Cover for a varistor module that stands on a circuit board. Datum: the module's centre line at board level; x along the shutter's travel, y up, z forwards.

- The module's frame is 40 wide (x) and 46.5 high, from z -10.5 to 5.2. On each side a barb 5 wide stands 1.2 proud, with a flat shoulder facing down at y 3 and a slope up to y 6.
- The shutter runs in an open track, its front at z 4.9. It may lift by 1.5 mm at most.
- A live blade, centred at x -9, has its front at z 5.7 up to y 15. A surge throws it forwards; back it within 0.8 mm. Rivet heads at y 4 reach z 6.4.
- After a trip, a flag comes out at -x: y 8.3 to 12.3, z 0.1 to 1.1.
- Room: z -12.8 to 11.1, 64 high.
- Fitted by hand from above, no tools. V-0. 21,000 a year.

The case is a cap with 1.2 mm walls, open at the board. At the mouth it has 0.6 mm of play a side over the frame. Draft of 0.6° uses up most of that, and about 0.1 mm is left at the top.

A window on each side catches the barb, with 0.3 mm of room under its shoulder. Two slits, 14 mm high, free a 10 mm wide tongue round each window. The barb pushes the tongue out by about 0.6 mm, a strain near 1.5 x 1.2 x 0.6 / 11.3² = 0.8%, which glass-filled PBT stands. The windows are 11 mm high, so the flag leaves through the same opening as the barb.

Three ribs run down inside the front. Two keep the shutter in its track, with less than 0.7 mm of lift. The third stands 0.1 to 0.2 mm in front of the blade and backs it. The case's play at the mouth can add up to 0.5 mm to either gap.

The ribs taper towards the mouth and come off the core with the slits; two slides make the windows. All three end inside the front wall, at z 9.25 at the top, where the draft has brought the wall's outside back to z 9.31. The blade's rib is therefore 3.7 mm deep there, and the other two 4 mm. At 4 mm it would stand 0.24 mm proud outside, and catch in the cavity by about 0.1 mm.

The model, in CadQuery:

```python
"""Case. Drawn upright, mouth down: z here is the brief's y, and -y is its z. Three ribs keep the shutter in its track; the first also backs the blade against a surge's throw."""

import math

import cadquery as cq

DRAFT = 1
CORE_DRAFT = 0.6
FRAME_RIM = 1.5
FRAME_ROOM = 37
FRAME_BASE = 8
FRAME_FRONT = 5.2
FRAME_BACK = -10.5
FRAME_W, FRAME_H = FRAME_ROOM + 2 * FRAME_RIM, FRAME_BASE + FRAME_ROOM + FRAME_RIM
BLADE_X = -9
CASE_WALL = 1.2
CASE_FRONT = 8
BARB_Y = 3
BARB_ROOM = 0.3
CASE_RIBS = ((BLADE_X, 0.35), (0, 0.05), (12, 0.05))  # x, and gap over the frame
RIB_END = 9.25  # at the ribs' top, where the drafted front wall's outside is at 9.31
CASE_W, CASE_D, CASE_MIDDLE = FRAME_W + 1.2, CASE_FRONT - FRAME_BACK + 1.2, -(CASE_FRONT + FRAME_BACK) / 2
CASE_WINDOW, CASE_SLIT, CASE_SLIT_PITCH = (6, 11), (1.5, 14), 11.5

outline = cq.Sketch().rect(CASE_W + 2 * CASE_WALL, CASE_D + 2 * CASE_WALL).vertices().fillet(1 + CASE_WALL).reset()
room = cq.Sketch().rect(CASE_W, CASE_D).vertices().fillet(1).reset()

case = (
    cq.Workplane("XY", origin=(0, CASE_MIDDLE, 0))
    .placeSketch(outline)
    .extrude(FRAME_H + CASE_WALL, taper=CORE_DRAFT)
)
case = case.cut(
    cq.Workplane("XY", origin=(0, CASE_MIDDLE, 0))
    .placeSketch(room)
    .extrude(FRAME_H, taper=CORE_DRAFT)
)


rib_height = FRAME_H - FRAME_BASE - 0.5
rib_taper = 2 * rib_height * math.tan(math.radians(0.5))
for x, gap in CASE_RIBS:
    rib_depth = RIB_END - FRAME_FRONT - gap
    case = case.union(
        cq.Workplane("XY", origin=(x, -FRAME_FRONT - gap - rib_depth / 2, FRAME_BASE + 0.5))
        .rect(2 - rib_taper, rib_depth - rib_taper)
        .workplane(offset=rib_height)
        .rect(2, rib_depth)
        .loft(ruled=True)
    )

# windows for the barbs and the flag
case = case.cut(
    cq.Workplane("XY", origin=(0, 0, BARB_Y - BARB_ROOM))
    .box(2 * CASE_W, *CASE_WINDOW, centered=(True, True, False))
)

# slits free a tongue round each window
slits = cq.Sketch().rarray(CASE_SLIT_PITCH, 1, 2, 1).trapezoid(*CASE_SLIT, 90 - DRAFT).reset()
case = case.cut(
    cq.Workplane("YZ", origin=(0, 0, CASE_SLIT[1] / 2))
    .placeSketch(slits)
    .extrude(CASE_W, both=True)
)

result = case
```
